- Outer side of a benchtop chiller's machine room, one on the left and one on the right: 4,000 a year.
- Datum: cabinet centreline at bench level, at the middle of the panel's length; x outward, y back, z up, in mm.
- Base: underside z 26, edge x 153.5, M4 threads at x 140, y ±115.
- Against the base's underside, on each side: a rubber foot, 18 across at its top, at x 138, y -180, and a castor's plate from x 128.5 to 146.5 and y 139 to 187.
- Waist above: a 1.5 thick upright sheet, outer face x 141. It has three slots 21 long and 1.6 high at z 353.5, centred at y -154, 6 and 166 on both sides of the machine.
- Front flap and rear grille: edges at y -223.5 and 223.5, about 310 wide, upper corners of radius 6.
- Other instruments may stand against the panel, so no cooling air can pass here.
- Touchable metal must be earthed. Wiped with 70% ethanol.
- It bears only its own weight and pushes by hand.

Both sides of the machine take the same panel. Its tabs and screw holes are symmetrical about the middle of its length, so it is simply turned round for the other side.

It is 1 mm stainless 304, laser-cut and bent. Bare stainless stands the ethanol, and screwed to the base it needs no separate earth lead. It has no louvres, since a neighbouring instrument would cover them.

Three T-shaped tabs hold the top without visible screws. Their 20 mm heads enter the 21 mm slots. The panel then slides 6 mm forward on its 8 mm necks, and each head hooks 5.5 mm behind the waist. Two screws from below stop it sliding back.

The bottom flange is 7 mm wide at its ends, which clears foot and castor by at least 1 mm, but 23 mm over the middle 256 mm, where it must reach the screws at x 140. The upper bend has an outside radius of 6 mm to match flap and grille. A length of 446 mm leaves 0.5 mm to each.

CAD program (CadQuery, mm):

```python
"""Side panel. Hooks into the waist and is screwed from below; about the middle of the cabinet's side."""

import cadquery as cq

WIDTH = 310
BOTTOM = 25
SHOULDER = 354
CORNER_R = 6
WAIST_X = 141
SKIN_FRONT, SKIN_REAR = 24, 470  # ends of the side panels
SEAM = 0.5
SKIN = 1
SHEET = 1.5
BASE_Z = BOTTOM + SKIN
PANEL_TABS = (-160, 0, 160)
TAB_NECK, PANEL_SLIDE = 8, 6  # the side panels slide forward, and their T-shaped tabs hook behind the waist
CLEAR_4 = 4.5
PANEL_SCREWS = [(140, y) for y in (-115, 115)]

half, x = (SKIN_REAR - SKIN_FRONT) / 2, WIDTH / 2

# Bent sheet, drawn in x and z
panel = (
    cq.Workplane("XZ")
    .moveTo(148, BOTTOM)
    .lineTo(x - 2 * SKIN, BOTTOM)
    .tangentArcPoint((x, BOTTOM + 2 * SKIN), relative=False)
    .lineTo(x, SHOULDER - CORNER_R)
    .tangentArcPoint((x - CORNER_R, SHOULDER), relative=False)
    .lineTo(WAIST_X + SEAM, SHOULDER)
    .lineTo(WAIST_X + SEAM, SHOULDER - SKIN)
    .lineTo(x - CORNER_R, SHOULDER - SKIN)
    .tangentArcPoint((x - SKIN, SHOULDER - CORNER_R), relative=False)
    .lineTo(x - SKIN, BASE_Z + SKIN)
    .tangentArcPoint((x - 2 * SKIN, BASE_Z), relative=False)
    .lineTo(148, BASE_Z)
    .close()
    .extrude(half, both=True)
)

# Screw flange
flange = (
    cq.Workplane("XY", origin=(0, 0, BOTTOM))
    .moveTo(132, -128)
    .rect(149 - 132, 2 * 128, centered=False)
    .extrude(SKIN)
)
panel = panel.union(flange)

# T-shaped tabs
for reach, wing in ((WAIST_X + 1, TAB_NECK / 2), (WAIST_X - SHEET - 0.3, TAB_NECK / 2 + PANEL_SLIDE)):
    tabs = (
        cq.Workplane("XY", origin=(0, 0, SHOULDER - SKIN))
        .pushPoints([(WAIST_X - 5, y - wing) for y in PANEL_TABS])
        .rect(reach - (WAIST_X - 5), 2 * wing, centered=False)
        .extrude(SKIN)
    )
    panel = panel.union(tabs)

# Screw holes
holes = (
    cq.Workplane("XY", origin=(0, 0, BOTTOM - 10))
    .pushPoints(PANEL_SCREWS)
    .circle(CLEAR_4 / 2)
    .extrude(20)
)

result = panel.cut(holes)
```
